Nine roller pins already stand in the inner half of a 60 mm mecanum wheel. This half comes down along the axis, caps them and shows on the outside of the car. Sizes in mm from the wheel's axis and middle plane.
- Pins: 2 across, every 40°, at 45° on a right-hand helix; middles at radius 24.25, free ends 15.2 beyond. Rollers 25.2 long, 11.5 across, 8.7 at the ends.
- Inner half: three sockets, 4.6 across, 4.5 deep, at radius 10.6, every 120°, each in line with a roller's middle. Tapping screws, 2.2 across, come through them and reach 3.5 past the middle plane.
- Drive hexagon: about 6.5 across flats, reaches 2.5 past the middle plane; three of its corners point at the sockets.
- Wheel screw: 2.2 × 20, head 4.2, from outside; its thread starts 9.5 inside the middle plane, 7 deep.
- One roller may carry 25 N.
- Moulds open straight. 40,000 a year.

The pins slant, but this half moves straight, so plain holes would never go over them. Each lug has a notch instead, open toward the middle plane. Its sides are 2.1 mm apart at the pin and carry the roller's load; below the pin they flare by 12 degrees to find it. The same opening lets a straight mould form the notch in ABS.

Three spigots, 4.5 mm long, enter their sockets before the narrow part of the notches reaches the pins. They are cored at 1.75 mm, and the screws cut their thread there.

The notch ends 0.3 mm beyond the pin. The lugs stay at radius 28.7, 1.3 mm off the floor.

The wheel screw's head sits 4.5 mm from the middle plane, at the bottom of a well, so the 20 mm screw gets 6 mm of thread. Five pairs of spokes run out from the boss round that well, inside a rim 15 mm high.

The model, in FreeCAD:

```python
"""Outer hub right."""

import math

import FreeCAD as App
import Part
from FreeCAD import Vector

DRAFT = 1  # degrees, on moulded walls
BORE_DRAFT = 0.5  # degrees, on ribs, bores and seats
SEAT_PLAY = 0.1  # on the diameter of moulded seats
LEAD_IN = 0.3
WHEEL_D = 60
TAPPER_PILOT = 1.75
TAPPER_CLEAR = 2.4
TAPPER_WELL = 4.5
HEX_AF, HEX_PLAY = 6.7, 0.1
ROLLERS, ROLLER_ANGLE = 9, 45
ROLLER_D = 11.5
CORE_L = 25.2
PIN_D = 2
PIN_L = 31
PIN_DEPTH = 3
PIN_END_PLAY = 0.3  # the plain end lies in a notch of the outer lug
NOTCH_R, NOTCH_FLARE = 0.5, 12  # the notch widens by this angle below the pin, and so finds it as the hub closes
ROLLER_R = (WHEEL_D - ROLLER_D) / 2
OUTER_HALF = 15
RECESS_D, FLOOR_Z, HUB_WALL = 35.5, 8, 1.2
BARREL_R = 17.3
WAIST_Z = 10  # where rim and lugs are widest
RIM = [(BARREL_R, 3), (18.8, 6.2), (22, WAIST_Z), (21.1, 12.3)]  # radius, height
RIM_TOP_R = 19
LUG_HEAD_R, LUG_WAIST_R, LUG_TAIL_R, LUG_BLEND = 3.6, 3, 1.3, 2
LUG_CLEAR = 1.3  # the lugs stay this far inside the rollers' circle
LUG_HEAD, LUG_TAIL = (WHEEL_D / 2 - LUG_CLEAR - LUG_HEAD_R, 23), (19, 54)  # radius, and degrees from the roller's middle
GUSSET_ANGLE = 25
GUSSET = [(WAIST_Z, 19.5, 7, 3.4), (1.5, 16.8, 0.9, 0.8)]  # height, radius, half length and half width
LUG_FACE = CORE_L / 2 + 0.2  # along the roller
PIN_FOOT = LUG_FACE + PIN_DEPTH  # the pin's inner end, from the roller's middle
ROOM_END_R, ROOM_TAPER, ROOM_L = 5, 8, 16  # the scoop round each roller's end
HUB_BOSS_D = 10.6
HUB_SCREWS = 3
HUB_SCREW_R = 10.6
POST_D = 4.6
SPIGOT_H = 4.5
RIB_T = 1.3
HEX_DEPTH, WHEEL_SCREW_SEAT = 3, 4.5
CAP_D, CAP_Z = 8, 12.5  # boss round the wheel screw
SPOKE_PAIRS, SPOKE_SPREAD, SPOKE_T, SPOKE_Z = 5, 13, 1.3, 11.5


def tan(degrees):
    return math.tan(math.radians(degrees))


def polar(radius, degrees, z=0):
    return Vector(radius * math.cos(math.radians(degrees)), radius * math.sin(math.radians(degrees)), z)


def turned(shape, degrees):
    return shape.rotated(Vector(0, 0, 0), Vector(0, 0, 1), degrees)


def peg(d, z0, z1, at=Vector(0, 0, 0), draft=BORE_DRAFT):
    """A round boss or core pin, d across at z0, that narrows toward z1."""
    height = abs(z1 - z0)
    return Part.makeCone(d / 2, d / 2 - height * tan(draft), height, at + Vector(0, 0, z0), Vector(0, 0, z1 - z0))


def mouth(d, z, way, at=Vector(0, 0, 0)):
    """The lead-in of a hole that enters the face at z and runs up (way 1) or down (way -1)."""
    return peg(d + 2 * LEAD_IN, z, z + way * 1.5 * LEAD_IN, at, 45)


def pilot_hole(z0, z1, at=Vector(0, 0, 0)):
    """A cored hole with a lead-in, in which a tapping screw cuts its thread."""
    return peg(TAPPER_PILOT, z0, z1, at).fuse(mouth(TAPPER_PILOT, z0, math.copysign(1, z1 - z0), at))


def hexagon(af, z):
    return Part.makePolygon([polar(af / 2 / math.cos(math.radians(30)), k * 60, z) for k in range(7)])


def bar(radius, length, width, z0, z1, draft):
    """A straight rib along x with its middle at radius, that narrows from z0 toward z1."""
    sections = []
    for z, inset in ((z0, 0), (z1, abs(z1 - z0) * tan(draft))):
        x, y = length / 2 - inset, width / 2 - inset
        sections.append(Part.makePolygon([Vector(radius + i * x, j * y, z)
                                          for i, j in ((-1, -1), (1, -1), (1, 1), (-1, 1), (-1, -1))]))
    return Part.makeLoft(sections, True, True)


def rounded_rectangle(centre, length, width, radius):
    x, y = length / 2 - radius, width / 2 - radius
    corners = [centre + Vector(i * x, j * y, 0) for i, j in ((1, 1), (-1, 1), (-1, -1), (1, -1))]
    edges = []
    for k, corner in enumerate(corners):
        end = 90 * (k + 1)
        edges.append(Part.makeCircle(radius, corner, Vector(0, 0, 1), end - 90, end))
        edges.append(Part.LineSegment(corner + polar(radius, end), corners[(k + 1) % 4] + polar(radius, end)).toShape())
    return Part.Wire(edges)


def roller_plane():
    """The first roller's middle: z along its pin, x away from the wheel's axis."""
    return App.Placement(Vector(ROLLER_R, 0, 0), App.Rotation(Vector(1, 0, 0), -ROLLER_ANGLE))


def lug():
    """The teardrop that carries one end of the first roller."""
    head, tail = polar(*LUG_HEAD, WAIST_Z), polar(*LUG_TAIL, WAIST_Z)
    along = head - tail
    length, diagonal = along.Length, LUG_HEAD_R * math.sqrt(0.5)
    points = [Vector(x, y, 0) for x, y in (
        (-LUG_TAIL_R, 0), (0, LUG_TAIL_R), (length / 2, LUG_WAIST_R), (length, LUG_HEAD_R),
        (length + diagonal, diagonal), (length + LUG_HEAD_R, 0))]
    back = Part.BSplineCurve()
    back.interpolate(points)
    outline = Part.Wire([back.toShape(), Part.LineSegment(points[-1], points[0]).toShape()])
    drop = Part.Face(outline).revolve(Vector(0, 0, 0), Vector(1, 0, 0), 360)
    heading = math.degrees(math.atan2(along.y, along.x))
    turn = App.Rotation(Vector(0, 0, 1), heading) * App.Rotation(Vector(1, 0, 0), 180)
    return drop.transformed(App.Placement(tail, turn).toMatrix())


def gusset():
    """The rib that props the lug on the barrel, between two rollers."""
    sections = []
    for z, radius, length, width in GUSSET:
        centre = polar(radius, GUSSET_ANGLE, z)
        ellipse = Part.Ellipse(polar(radius - length, GUSSET_ANGLE, z), centre + polar(width, GUSSET_ANGLE - 90), centre)
        sections.append(Part.Wire([ellipse.toShape()]))
    return Part.makeLoft(sections, True, True)


def roller_room():
    """The scoop round the first roller's end. It opens toward the middle plane, so that the halves close over the rollers."""
    sections = []
    for along in (LUG_FACE, LUG_FACE - ROOM_L):
        r = ROOM_END_R + (LUG_FACE - along) * tan(ROOM_TAPER)
        arc = Part.Arc(Vector(-r, 0, along), Vector(0, -r, along), Vector(r, 0, along)).toShape()
        sides = Part.makePolygon([Vector(r, 0, along), Vector(r, 2 * ROOM_END_R, along),
                                  Vector(-r, 2 * ROOM_END_R, along), Vector(-r, 0, along)])
        sections.append(Part.Wire([arc] + sides.Edges))
    return Part.makeLoft(sections, True, True).transformed(roller_plane().toMatrix())


def pin_notch():
    """The notch in an outer lug. It comes down over the first pin's plain end, and its far wall stands against the pin's chamfer."""
    r, end, plane = (PIN_D + SEAT_PLAY) / 2, PIN_L - PIN_FOOT + PIN_END_PLAY, roller_plane()
    far = plane.multVec(Vector(0, PIN_D / 2 - LEAD_IN, end))
    throat = plane.multVec(Vector(0, r / 2, LUG_FACE)).z
    sections = []
    for z, grow in ((OUTER_HALF, 0), (throat, 0), (throat - ROOM_END_R, ROOM_END_R * tan(NOTCH_FLARE))):
        centre = Vector(ROLLER_R, far.y - ROOM_END_R / 2, z)
        sections.append(rounded_rectangle(centre, 2 * (r + grow), ROOM_END_R + 2 * grow, NOTCH_R))
    notch = Part.makeLoft(sections, True, True)
    # roof, with two flanks at 45 degrees that touch the pin's circle
    ridge = r * tan(45 / 2)
    outline = Part.makePolygon([Vector(-ridge, -r, end), Vector(ridge, -r, end), Vector(ridge + ROOM_L, ROOM_L - r, end),
                                Vector(-ridge - ROOM_L, ROOM_L - r, end), Vector(-ridge, -r, end)])
    roof = Part.Face(outline).extrude(Vector(0, 0, LUG_FACE - end - 1))
    return notch.common(roof.transformed(plane.toMatrix()))


def round_the_hub(shape):
    return [turned(shape, k * 360 / ROLLERS) for k in range(ROLLERS)]


def hub_rim(height):
    """Rim, lugs, floor and barrel of a right-hand hub half."""
    curve = Part.BSplineCurve()
    curve.interpolate(Points=[Vector(r, 0, z) for r, z in RIM + [(RIM_TOP_R, height)]],
                      InitialTangent=Vector(0.05, 0, 1), FinalTangent=Vector(-0.6, 0, 1))
    inside = Part.makePolygon([Vector(r, 0, z) for r, z in (
        (RIM_TOP_R, height), (0, height), (0, 0), (BARREL_R - RIM[0][1] * tan(DRAFT), 0), RIM[0])])
    ring = Part.Face(Part.Wire([curve.toShape()] + inside.Edges)).revolve(Vector(0, 0, 0), Vector(0, 0, 1), 360)
    rim = ring.multiFuse(round_the_hub(lug()))
    # only the curves where lugs and ring meet are neither level nor in the XZ plane
    meets = [e for e in rim.Edges if e.BoundBox.ZLength > 0.1 and e.BoundBox.YLength > 0.1]
    rim = rim.makeFillet(LUG_BLEND, meets)
    rim = rim.multiFuse(round_the_hub(gusset()))
    # the recess has its seam where a spoke will cover it
    rim = rim.cut(turned(peg(RECESS_D, height, FLOOR_Z, draft=DRAFT), 180 + SPOKE_SPREAD))
    circles = [e for e in rim.Edges if not e.Degenerated and isinstance(e.Curve, Part.Circle)]
    rim = rim.makeFillet(0.5, [e for e in circles if e.Curve.Radius > BARREL_R and e.Curve.Center.z > FLOOR_Z - 0.1])
    rim = rim.cut(peg(2 * (BARREL_R - HUB_WALL), 0, FLOOR_Z - HUB_WALL, draft=DRAFT))
    return rim.cut(round_the_hub(roller_room()))


HUB_SCREW_PLACES = [polar(HUB_SCREW_R, k * 360 / HUB_SCREWS) for k in range(HUB_SCREWS)]


def hub_half(height, boss_d):
    """The rim with its middle boss, screw bosses with spigots, and ribs."""
    under = FLOOR_Z - HUB_WALL
    rib = bar((HUB_BOSS_D / 2 + BARREL_R - HUB_WALL) / 2, BARREL_R - HUB_WALL - HUB_BOSS_D / 2 + 1, RIB_T,
              under, 1, BORE_DRAFT)
    parts = [peg(HUB_BOSS_D, under, 0, draft=DRAFT)]
    parts += [peg(boss_d, under, -SPIGOT_H, at) for at in HUB_SCREW_PLACES]
    parts += [turned(rib, k * 360 / HUB_SCREWS) for k in range(HUB_SCREWS)]
    return hub_rim(height).multiFuse(parts)


def make_outer_hub_right():
    spoke_l = RECESS_D / 2 + 0.5 - CAP_D / 4
    hub = hub_half(OUTER_HALF, POST_D)
    hub = hub.cut(round_the_hub(pin_notch()))
    # twin spokes round the wheel screw's boss
    parts = [peg(CAP_D, FLOOR_Z, CAP_Z, draft=DRAFT)]
    spoke = bar(CAP_D / 4 + spoke_l / 2, spoke_l, SPOKE_T, FLOOR_Z - 0.5, SPOKE_Z, DRAFT)
    for side in (-1, 1):
        parts += [turned(spoke, side * SPOKE_SPREAD + k * 360 / SPOKE_PAIRS) for k in range(SPOKE_PAIRS)]
    hub = hub.multiFuse(parts)
    af = HEX_AF + HEX_PLAY - 2 * FLOOR_Z * tan(BORE_DRAFT)
    hub = hub.cut(Part.makeLoft([hexagon(af, 0), hexagon(af - 2 * HEX_DEPTH * tan(BORE_DRAFT), HEX_DEPTH)], True, True))
    hub = hub.cut(peg(TAPPER_CLEAR + 0.1, 0, WHEEL_SCREW_SEAT))
    hub = hub.cut(peg(TAPPER_WELL + 0.4, CAP_Z, WHEEL_SCREW_SEAT))
    return hub.cut([pilot_hole(-SPIGOT_H, FLOOR_Z - HUB_WALL, at) for at in HUB_SCREW_PLACES])


result = make_outer_hub_right()
Part.show(result)
```
